Between the first and second stages of a planetary gearbox, something must collect the torque of three planets and drive the next three. It has no bearing and is centred by the gears alone.

Datum: its face toward the motor. The first planets turn on hardened pins, 4.008 mm in diameter and 10 mm long, 9 mm from the axis at 120°. The pins' far ends lie at 4.0 mm, where a thrust washer of 11.4 mm bore and 0.3 mm thickness shuts them in. The second planets have 18 teeth, module 0.5, 20° pressure angle. They circle at 9 mm radius and lie from 4.5 to 11.5 mm. The next carrier begins at 11.7 mm. All this turns inside a ring gear with 26.2 mm across its tooth tips.

Torque is 0.8 N m at peak, speed about 1,070 rpm, in grease. Build rate: 30,000 a year.

Disc and sun gear in one piece save a joint and keep the sun true to the pins. Sintered steel forms both levels in one pressing. It is then hardened, and the pin holes are ground.

The disc is 4 mm thick, so the pins end flush under the washer. At 25.6 mm diameter it clears the ring's tips by 0.3 mm all round and can float. The three pin seats are 4.00 mm, only 0.008 mm tight, because just 1.8 mm of sintered rim lies outside them. Each has a 0.3 mm lead-in on the planets' side.

The sun must have 18 teeth to suit the centre distance. Its 10 mm tip passes the washer's bore. It is 7.3 mm long, covers 6.8 mm of the planets and stops 0.4 mm before the next carrier. At peak each mesh carries 0.8 / (3 × 0.0045) = 59 N, about 56 MPa at the tooth root.

The model, in build123d:

```python
"""First carrier."""

import math
from build123d import *

MODULE, PRESSURE_ANGLE, THINNING = 0.5, 20, 0.04  # each tooth is thinned by half of the backlash
SUN_TEETH, PLANET_TEETH, PLANETS = 18, 18, 3
ORBIT_R = MODULE * (SUN_TEETH + PLANET_TEETH) / 2
FACES, DISCS = (6, 7, 10), (4, 5, 7.5)  # planets and carriers, from the motor on
DISC_D = 25.6
PIN_SEATS = (4, 4, 3.99)  # 200 MPa in the rims of the two sintered carriers, 550 MPa in the output carrier of tempered steel
THRUST_T = 0.3
LEAD_IN = 0.3
UP = (Align.CENTER, Align.CENTER, Align.MIN)


def polar(r, angle):
    return r * math.cos(math.radians(angle)), r * math.sin(math.radians(angle))


def angles(count, first=0):
    return [first + 360 * k / count for k in range(count)]


def gear_outline(teeth, tip_d, root_d, thinning):
    """Involute teeth, the first on +x. Below the base circle the root is one round."""
    base = MODULE * teeth / 2 * math.cos(math.radians(PRESSURE_ANGLE))
    foot, tip, root = max(base, root_d / 2), tip_d / 2, root_d / 2
    involute = lambda a: math.tan(a) - a
    half = lambda r: math.degrees((math.pi * MODULE / 2 - thinning) / (MODULE * teeth) + involute(math.radians(PRESSURE_ANGLE)) - involute(math.acos(base / r)))
    radii = [foot + (tip - foot) * (k / 5) ** 1.5 for k in range(6)]
    with BuildSketch() as outline:
        with BuildLine():
            for a in angles(teeth):
                Spline(*[polar(r, a - half(r)) for r in radii])
                ThreePointArc(polar(tip, a - half(tip)), polar(tip, a), polar(tip, a + half(tip)))
                Spline(*[polar(r, a + half(r)) for r in reversed(radii)])
                ThreePointArc(polar(foot, a + half(foot)), polar(root, a + 180 / teeth), polar(foot, a + 360 / teeth - half(foot)))
        make_face()
    return outline.sketch


def spur_outline(teeth):
    return gear_outline(teeth, MODULE * (teeth + 2), MODULE * (teeth - 2.5), THINNING)


def sun_length(stage):
    """The sun on a stage's carrier reaches through the next stage's planets."""
    return THRUST_T + FACES[stage + 1]


stage = 0

with BuildPart() as carrier:
    Cylinder(DISC_D / 2, DISCS[stage], align=UP)
    with PolarLocations(ORBIT_R, PLANETS):
        Hole(PIN_SEATS[stage] / 2)
        Cone(PIN_SEATS[stage] / 2 + LEAD_IN, 0, PIN_SEATS[stage] / 2 + LEAD_IN, align=UP, mode=Mode.SUBTRACT)
    extrude(Plane.XY.offset(DISCS[stage]) * spur_outline(SUN_TEETH), sun_length(stage))

result = carrier.part
```
